Food pieces on a sorting belt are swept toward the front by swinging arms. Along the rear edge a wall must keep them from leaving on the wrong side. 60 a year.

Datum: belt surface at the belt's centre line; lengths from the first fixing.

- Fixings: five M6 threads, 450 mm apart, 24 mm below the belt surface, in the bed's steel side plate
- Outer face of that plate 128 mm from the centre line, its top edge 12 mm below the belt surface; the belt's edge is at 118 mm
- The arms' tips swing out to 123 mm; nothing may stand nearer than the plate's outer face
- Wall at least 35 mm above the belt, from 50 mm before the first fixing to 50 mm past the last
- Washed warm: 30 K of temperature change
- Touches food

The wall guides light pieces and carries little load, so a flat strip of 6 mm polypropylene does it, laser-cut without any bend.

It lies against the outside of the side plate. Its face is then 128 mm from the centre line, 5 mm clear of the arms' tips. The strip is 1,920 mm long, 60 mm past the end fixings, and 75 mm high: 41 mm stands above the belt and 22 mm overlaps the plate.

Heat sets the holes. Over the 1,800 mm between the end screws, polypropylene grows about 8 mm in 30 K and the steel 1 mm. Held at the middle, each end moves some 3.6 mm. All five holes are therefore slots with 10 mm of travel, 5 mm either way. Only the middle screw is pulled tight, to hold the strip there; the other four are just nipped up, with threadlocker, so that the strip slides under them and does not bow. Corners of 8 mm radius leave nothing sharp to wipe round.

The model, in FreeCAD:

```python
"""Rear fence, lying flat: x runs along the belt, with the first fixing at 755; y is up, with the belt surface at 670; the face at z = 6 lies on the side plate."""

import FreeCAD as App
import Part
from FreeCAD import Vector

FENCE_X, FENCE_Z, FENCE_T, FENCE_SCREWS = (695, 2615), (636, 711), 6, [(755 + 450 * i, 646) for i in range(5)]


def slots(d, travel, places, depth):
    """Slots along each place's x."""
    r, h = d / 2, travel / 2
    solids = []
    for x, y in places:
        a = Vector(x - h, y - r, -depth)
        b = Vector(x + h, y - r, -depth)
        c = Vector(x + h, y + r, -depth)
        e = Vector(x - h, y + r, -depth)
        outline = Part.Wire([
            Part.LineSegment(a, b).toShape(),
            Part.Arc(b, Vector(x + h + r, y, -depth), c).toShape(),
            Part.LineSegment(c, e).toShape(),
            Part.Arc(e, Vector(x - h - r, y, -depth), a).toShape(),
        ])
        solids.append(Part.Face(outline).extrude(Vector(0, 0, 2 * depth)))
    return solids


piece = Part.makeBox(
    FENCE_X[1] - FENCE_X[0],
    FENCE_Z[1] - FENCE_Z[0],
    FENCE_T,
    Vector(FENCE_X[0], FENCE_Z[0], 0),
)
piece = piece.makeFillet(8, [e for e in piece.Edges if e.BoundBox.ZLength > FENCE_T / 2])
piece = piece.cut(slots(6.6, 10, FENCE_SCREWS, FENCE_T))

result = piece
Part.show(result)
```
